Something has to close the open end of a drone's wing. To port it also backs a radio pod; to starboard it stays bare and parks a spare lead. The same piece must serve both ends.

- Datum: trailing edge and chord line at the wing's end.
- Outside of the wing there: chord 340; crest 237 forward, 37.0 up and 15.7 down; at 153 forward, 29.2 up and 12.4 down; elliptical nose, straight tail.
- The last rib, 3 mm plywood, carries M4 nuts at 235 and 135 forward, 10 up. The pod's screws pass through to them.
- The pod pulls down with 165 N at touchdown, 68 mm outboard of the wing's end.
- A lead comes out at 185 forward, 10 up, through a 10 mm passage. Its 8 mm dummy socket sits at 169 forward, 10 up.
- An aileron swings just inboard of it.
- Rain and sun; 120 a year.

The wing ends in a flat face, so a flat plate closes it. I laser-cut it from 6 mm plywood and paint it, since its edge stays in the weather.

The pod's 165 N at 68 mm tries to tip it over the wing's lower edge, on average 23 mm under the screws. That pulls 165 × 68 / 23 = 488 N, or 244 N per screw. Glued to the 3 mm rib, the plate makes 9 mm of wood under that clamp.

The outline follows the outside of the skins, so it covers their cut edges and the aileron's end. It stops 4 mm short of the trailing edge, where the wood is still 2.8 mm thick and will not splinter.

Two 4.5 mm holes pass the pod's screws. The 10 mm lead hole and the 8.2 mm socket hole have 6.9 mm of wood between them. All holes go straight through, so one piece turned over fits the other wing.

The model, in build123d:

```python
"""Wing tip, lying flat: x runs aft from the trailing edge, y up from the chord line, z through the plate. The wing's functions call these y, z and x."""

import math
from typing import NamedTuple
from build123d import *

SLOT_PLAY = 0.2  # on the diameter, round the dummy socket
THICK_PLY = 6
M4_CLEAR = 4.5
CREST, KNEE, HALF_THICKNESS = 0.3, 0.55, 0.075  # shares of the chord
WEDGE = 2 * HALF_THICKNESS / (2 - CREST - KNEE)  # slope of the straight part
SKIN = 0.9


class Panel(NamedTuple):
    """A tapered surface along x, with its trailing edge on the x axis. Camber shifts thickness from the lower to the upper side."""

    root: float
    tip: float
    root_chord: float
    tip_chord: float
    spar_y: float
    lead_y: float
    spar_z: float = 0
    camber: float = 0

    def chord(self, x):
        return self.root_chord + (self.tip_chord - self.root_chord) * (abs(x) - self.root) / (self.tip - self.root)


WING = Panel(224, 1316, 465, 340, spar_y=-280, lead_y=-185, spar_z=10, camber=0.42)
LEAD_D = 10  # cable hole in a rib
POD_SCREWS_Y = (-235, -135)
PARKING_Y, PARKING_D = WING.lead_y + 16, 8  # holds the end of the lead for a second pod


def quarter(start, corner, end):
    """Control points of a quarter ellipse from start to end."""
    return [Vector(point) + (Vector(corner) - Vector(point)) * pull for point, pull in ((start, 0), (start, 0.5523), (end, 0.5523), (end, 0))]


def aerofoil_points(panel, x, side, grow, end):
    """Nose, corner, crest, corner, knee and end of one side of the section at x, as y and z; grow counts from the skin's inside."""
    chord, share = panel.chord(x) - SKIN, 1 + side * panel.camber
    nose, top = -chord - grow, side * (HALF_THICKNESS * chord * share + grow)
    knee, tail = [(y, side * (grow - y * WEDGE * share)) for y in (chord * (KNEE - 1), end)]
    return (nose, 0), (nose, top), (chord * (CREST - 1), top), (chord * ((CREST + KNEE) / 2 - 1), top), knee, tail


def half_depth(panel, x, y):
    """Half the room between the skins at x, y."""
    chord = panel.chord(x) - SKIN
    along = 1 + y / chord
    if along < CREST:
        return HALF_THICKNESS * chord * math.sqrt(max(1 - (1 - along / CREST) ** 2, 0))
    if along < KNEE:
        return chord * (HALF_THICKNESS - WEDGE * (along - CREST) ** 2 / (KNEE - CREST) / 2)
    return -y * WEDGE


def mean_line(panel, x, y):
    return y, panel.camber * half_depth(panel, x, y)


def aerofoil_side(panel, x, side, grow, end):
    nose, nose_corner, crest, rear_corner, knee, tail = aerofoil_points(panel, x, side, grow, end)
    with BuildLine() as line:
        Bezier(*quarter(nose, nose_corner, crest))
        Bezier(crest, rear_corner, knee)
        Line(knee, tail)
    return line.edges()


def aerofoil(panel, x, grow, end):
    with BuildSketch() as section:
        with BuildLine():
            for side in (1, -1):
                add(aerofoil_side(panel, x, side, grow, end))
            Line(*(aerofoil_points(panel, x, side, grow, end)[-1] for side in (1, -1)))
        make_face()
    return section.sketch


POD_NUTS = [(y, WING.spar_z, M4_CLEAR) for y in POD_SCREWS_Y]

with BuildPart() as tip:
    with BuildSketch():
        add(aerofoil(WING, WING.tip, SKIN, -4))
        for y, z, d in [*POD_NUTS, (*mean_line(WING, WING.tip, WING.lead_y), LEAD_D), (PARKING_Y, WING.spar_z, PARKING_D + SLOT_PLAY)]:
            with Locations((y, z)):
                Circle(d / 2, mode=Mode.SUBTRACT)
    extrude(amount=THICK_PLY)

result = tip.part
```
